A drone's plug-in wing hangs on a tube held by two ribs. This is the outer one, 448 mm from the centreline. At 4 g the tube loads it with 220 N up or down. Positions are x aft of the nose and z above the panel's chord plane, in mm.

- Tube: 19.05 diameter at x 408, z -0.8, sloping 4° to the rib's normal.
- Spar webs at x 463, swept 21°: inboard 4 thick, its tenon 9 high at z 12; outboard 2 thick, tenon 9 high at z -1.
- Hinge web, 2 thick, at x 678.7, swept 11°.
- Carbon caps, 8 x 1, under both skins at x 463.
- Carbon stringers, 2 x 2: below at x 523, 575 and 625; above at 625 only.
- A three-core servo lead passes at x 549, z 1.
- Skins from the lines data; seam tape inside the leading edge.

Make 300 a year, for both hands.

With 220 N coming in at one hole, this rib must not be cut half through where the spar crosses. I make it of 4 mm plywood and let the webs end on its faces. Their tenons pass through at different heights, so the two mortises never meet.

The tube's bearing pressure is 220 / (19.05 x 4) = 2.9 MPa. Its hole is 19.5 mm: the 4° slope uses about 0.33 mm of the extra 0.45, and the rest is glue room.

The edges are notched for the two caps and four stringers, so the carbon runs on unbroken. Laser cutting makes all of this in one pass, and the plate turned over fits the other wing. Three round holes, each about 45% of the local depth, save mass behind the spar, and the middle one passes the servo lead. The nose stops 12 mm short to clear the seam tape.

CAD program (build123d, mm):

```python
"""Joiner rib. With the root rib it takes the joiner's couple into the spar, so it keeps its whole depth."""

import functools
import math
from bisect import bisect
from build123d import *

BOND = 0.15
RIB_NOSE = 12
THICK, THIN, SLOT_PLAY = 4, 2, 0.2
POD = [(0, 84, 80, 84, 2), (85, 84, 80, 84, 2), (200, 84, 82, 85, 2.3), (350, 84, 84, 80, 2.5), (500, 84, 78, 70, 2.5),
       (620, 80, 65, 60, 2.5), (720, 71, 52, 51, 2.4), (810, 55, 45, 45, 2.1), (890, 40, 40, 40, 2), (980, 23, 34, 34, 2)]
NOSE_R, POD_END, TAIL_R, BLEND = 84, 890, 50, 16
LEAD = [(0, 68), (80, 112), (120, 164), (160, 211), (240, 272), (300, 303), (350, 322), (480, 359), (620, 404), (760, 462), (880, 532), (1070, 680)]
TRAIL_X, TRAIL_FILLET, TRAIL_FILLET_Y, TRAIL_SWEEP = 732, 62, 125, 11
JOINT_Y = 350
DIHEDRAL = 4
TIP_Y = 1070  # with the fins a span of 2400, which puts the neutral point about 5% of the mean chord behind the centre of gravity
FULL_NOSE, FULL_TAIL, CAMBER, REFLEX = 0.155, 0.04, 0.12, 0.8  # a reflexed section, 11% thick
TUBE_X = 408
TUBE_Z = 6
JOINER = (19.05, 0.9)
WEB_X0, WEB_X1, WEB_LAP_Z, CAP, STRIP_GLUE = 426, 702, 2, (8, 1), 0.04
INNER_TENON = (12, 9)
OUTER_TENON = (-1, 9)
STRINGER, STRINGER_SHARES, HOLE_SHARES = (2, 2), (0.28, 0.52, 0.75), (0.15, 0.4, 0.63)  # of the way from the main web to the hinge web
JOINER_RIB_Y, INNER_RIB_Y, OUTER_RIB_Y, END_RIB_Y, TIP_RIB_Y = 448, 565, 840, 965, TIP_Y - 0.1 - THICK / 2
ELEVON_Y = 678
ELEVON_AFT = 58
HINGE_WEB = -13
CUT = Mode.SUBTRACT


def tan(degrees):
    return math.tan(math.radians(degrees))


def cos(degrees):
    return math.cos(math.radians(degrees))


def steps(first, last, count):
    return [first + (last - first) * k / count for k in range(count + 1)]


def crowded(first, last, count):
    """Steps that crowd towards both ends."""
    return [first + (last - first) * (1 - cos(a)) / 2 for a in steps(0, 180, count)]


def corners(across, along):
    return [(i * across / 2, k * along / 2) for i in (-1, 1) for k in (-1, 1)]


def fair(rows, column=1):
    """A batten through one column of a table of offsets."""
    xs, vs = [r[0] for r in rows], [r[column] for r in rows]
    h, m = [b - a for a, b in zip(xs, xs[1:])], [0.0] * len(rows)
    for _ in range(40):
        for i in range(1, len(h)):
            m[i] = (6 * ((vs[i + 1] - vs[i]) / h[i] - (vs[i] - vs[i - 1]) / h[i - 1]) - h[i - 1] * m[i - 1] - h[i] * m[i + 1]) / (2 * (h[i - 1] + h[i]))

    @functools.cache
    def batten(x):
        i = min(max(bisect(xs, x) - 1, 0), len(h) - 1)
        b = (x - xs[i]) / h[i]
        a = 1 - b
        return a * vs[i] + b * vs[i + 1] + ((a**3 - a) * m[i] + (b**3 - b) * m[i + 1]) * h[i] ** 2 / 6

    return batten


def ramp(value, radius):
    """max(value, 0) with its corner rounded."""
    return radius * math.log1p(math.exp(value / radius)) if value < 30 * radius else value


lead = fair([(-y, x) for y, x in LEAD[:0:-1]] + LEAD)
pod_width, pod_height, pod_depth, pod_fullness = (fair(POD, k) for k in (1, 2, 3, 4))


def trail(y):
    return TRAIL_X + TRAIL_FILLET * math.exp(-((y / TRAIL_FILLET_Y) ** 2)) + ramp(abs(y) - JOINT_Y, 15) * tan(TRAIL_SWEEP)


def aerofoil(x, front, back):
    """The camber line's height and the square of half the thickness."""
    u = min(max((x - front) / (back - front), 0), 1)
    return CAMBER * (back - front) * u * (1 - u) * (REFLEX - u), (x - front) * (back - x) * (FULL_NOSE + (FULL_TAIL - FULL_NOSE) * u) ** 2


def off(x, y, z):
    """About how far a point lies outside the lines: the wing and the pod, filleted into each other."""
    front, back = lead(y), trail(y)
    camber, square = aerofoil(x, front, back)
    core = ramp(square, 40)
    wing = math.sqrt((z - camber) ** 2 + core - square + max(front - x, x - back, 0) ** 2) - math.sqrt(core)
    wide, high, n = pod_width(x), (pod_height if z > 0 else pod_depth)(x), pod_fullness(x)
    ends = max(1 - x / NOSE_R, 0) + max(x - POD_END - 10, 0) / TAIL_R
    pod = (math.hypot(ends, (abs(y / wide) ** n + abs(z / high) ** n) ** (1 / n)) - 1) * wide
    return wing - ramp(wing - pod, BLEND)


def crossing(distance, inside, outside):
    for _ in range(22):
        middle = (inside + outside) / 2
        inside, outside = (middle, outside) if distance(middle) < 0 else (inside, middle)
    return (inside + outside) / 2


def seen_from(place):
    """off() in the coordinates of a place."""
    plane = Plane(place)
    rows = list(zip(plane.origin, plane.x_dir, plane.y_dir, plane.z_dir))
    return lambda u, v, w: off(*(o + u * a + v * b + w * c for o, a, b, c in rows))


def band(outer, inner):
    return Wire([outer, Edge.make_line(outer @ 1, inner @ 1), inner, Edge.make_line(inner @ 0, outer @ 0)])


def upright(x, y, heading):
    """A plate on edge: its x runs along the heading, its y points up."""
    return Pos(x, y, 0) * Rot(0, 0, heading) * Rot(90, 0, 0)


PANEL = Pos(0, JOINT_Y, 0) * Rot(DIHEDRAL, 0, 0) * Pos(0, -JOINT_Y, 0)
HINGE_X = TRAIL_X + (ELEVON_Y - JOINT_Y) * tan(TRAIL_SWEEP) - ELEVON_AFT / cos(TRAIL_SWEEP)
HINGE = Pos(HINGE_X, ELEVON_Y, 0) * Rot(0, 0, -TRAIL_SWEEP)  # in the panel: y along the elevon's axis
WEB_Y0, WEB_Y1 = JOINT_Y + THICK / 2, TIP_RIB_Y
WEB_SWEEP = math.degrees(math.atan2(WEB_X1 - WEB_X0, WEB_Y1 - WEB_Y0))
WEB = upright(WEB_X0, WEB_Y0, 90 - WEB_SWEEP)
REAR_WEB = HINGE * upright(HINGE_WEB, 0, 90)
ROOT_RIB = upright(0, JOINT_Y + 0.05 + THICK / 2, 0)


def slots(centres, wide, high):
    """Slots that take a tab or a part of that size."""
    with Locations(*centres):
        Rectangle(wide + SLOT_PLAY, high + SLOT_PLAY, mode=CUT)


def laps(us, thick, z, side):
    """Half-lap slots from the upper or lower edge to the height z."""
    slots([(u, z + side * 100) for u in us], thick, 200)


def holes(centres, d):
    with Locations(*centres):
        Circle(d / 2, mode=CUT)


def headroom(place, wide, u, side):
    """How far a plate can reach up or down under the skin and its glue."""
    lines = seen_from(place)
    return min(side * crossing(lambda v: lines(u + du, v, w), 0, side * 120) for du in (-BOND, BOND) for w in (-wide / 2 - BOND / 2, wide / 2 + BOND / 2)) - BOND


def rib_edge(place, wide, us, side, inset=0.0):
    """The edge of a plate that stands under the skin."""
    return Edge.make_spline([(u, side * (headroom(place, wide, u, side) - inset)) for u in us])


def rib_outline(place, wide, us, inset=0.0):
    return Face(band(rib_edge(place, wide, us, -1, inset), rib_edge(place, wide, us, 1, inset)))


def plate(sketch, thick):
    with BuildPart() as part:
        extrude(sketch, thick / 2, both=True)
    return part.part


def meeting(place, other):
    """How far along one plate the other crosses it, and how wide its slot must be for each thickness."""
    a, b = Plane(place), Plane(other)
    square = abs(a.x_dir.dot(b.z_dir))
    return (b.origin - a.origin).dot(b.z_dir) / a.x_dir.dot(b.z_dir), lambda own, thick: (thick + own * math.sqrt(max(1 - square**2, 0))) / square


ROOT = PANEL.inverse() * ROOT_RIB
JOINER_RIB, INNER_RIB, OUTER_RIB, END_RIB, TIP_RIB = (upright(0, y, 0) for y in (JOINER_RIB_Y, INNER_RIB_Y, OUTER_RIB_Y, END_RIB_Y, TIP_RIB_Y))


def between_webs(place, share):
    front, back = (meeting(place, web)[0] for web in (WEB, REAR_WEB))
    return front + (back - front) * share


def stringer_line(share):
    first, last = (between_webs(upright(0, y, 0), share) for y in (WEB_Y0, WEB_Y1))
    return upright(first, WEB_Y0, math.degrees(math.atan2(WEB_Y1 - WEB_Y0, last - first)))


UPPER_CAP, LOWER_CAP = ((WEB, CAP, side, ROOT) for side in (1, -1))
UPPER_STRINGERS = [(stringer_line(share), STRINGER, 1, rib) for share, rib in zip(STRINGER_SHARES, (INNER_RIB, INNER_RIB, ROOT))]
LOWER_STRINGERS = [(stringer_line(share), STRINGER, -1, ROOT) for share in STRINGER_SHARES]


def strip_ends(line, size, side, first):
    """They lie in the middle of a rib."""
    return meeting(line * Pos(0, side * headroom(line, size[0], meeting(line, first)[0], side), 0), first)[0], meeting(line, TIP_RIB)[0]


def strip_notches(place, thick):
    for line, size, side, first in (UPPER_CAP, LOWER_CAP, *UPPER_STRINGERS, *LOWER_STRINGERS):
        (along, slot), (start, end) = meeting(line, place), strip_ends(line, size, side, first)
        if along > start - THICK:
            under_side = lambda u: side * (headroom(line, size[0], u, side) - size[1] - STRIP_GLUE)
            edges = [(min(max(meeting(line * Pos(0, under_side(along), w), place * Pos(0, 0, face))[0], start), end), w) for w, face in corners(size[0], thick)]
            floor = side * (min(side * (place.inverse() * line * Pos(u, under_side(u), w)).position.Y for u, w in edges) + SLOT_PLAY / 4)
            laps([meeting(place * Pos(0, floor, 0), line)[0]], slot(thick, size[0]), floor, side)


def mortise(place, web, web_thick, tenon):
    """A slot in a thick rib for a web's tenon; the root rib leans to the webs, and needs more room."""
    u, slot = meeting(place * Pos(0, tenon[0], 0), web)
    lean = abs(Plane(place).z_dir.Z)
    slots([(u, tenon[0])], slot(THICK, web_thick) + lean * tenon[1] * tan(WEB_SWEEP), tenon[1] + lean * (THICK + 2))


def panel_rib(place, thick, end=None):
    """A rib from the leading edge to the hinge web; a thin one is lapped with the main web."""
    lines, (web, web_slot), (rear, rear_slot) = seen_from(place), meeting(place, WEB), meeting(place, REAR_WEB)
    nose = crossing(lambda u: lines(u, 0, 0), web, web - 200) + RIB_NOSE
    with BuildSketch() as rib:
        add(rib_outline(place, thick, crowded(nose, end or rear - rear_slot(thick, THIN) / 2 - 0.05, 20)))
        strip_notches(place, thick)
        if thick == THIN:
            laps([web], web_slot(thick, THIN), WEB_LAP_Z, 1)
        for u in (between_webs(place, share) for share in HOLE_SHARES):
            top, bottom = (headroom(place, thick, u, side) for side in (1, -1))
            holes([(u, (top - bottom) / 2)], round(0.45 * (top + bottom)))
    return rib.sketch


with BuildSketch() as rib:
    add(panel_rib(JOINER_RIB, THICK))
    mortise(JOINER_RIB, WEB, THICK, INNER_TENON)
    mortise(JOINER_RIB, WEB, THIN, OUTER_TENON)
    holes([(TUBE_X, TUBE_Z / cos(DIHEDRAL) - (JOINER_RIB_Y - JOINT_Y) * tan(DIHEDRAL))], JOINER[0] + 0.45)

result = plate(rib.sketch, THICK)
```
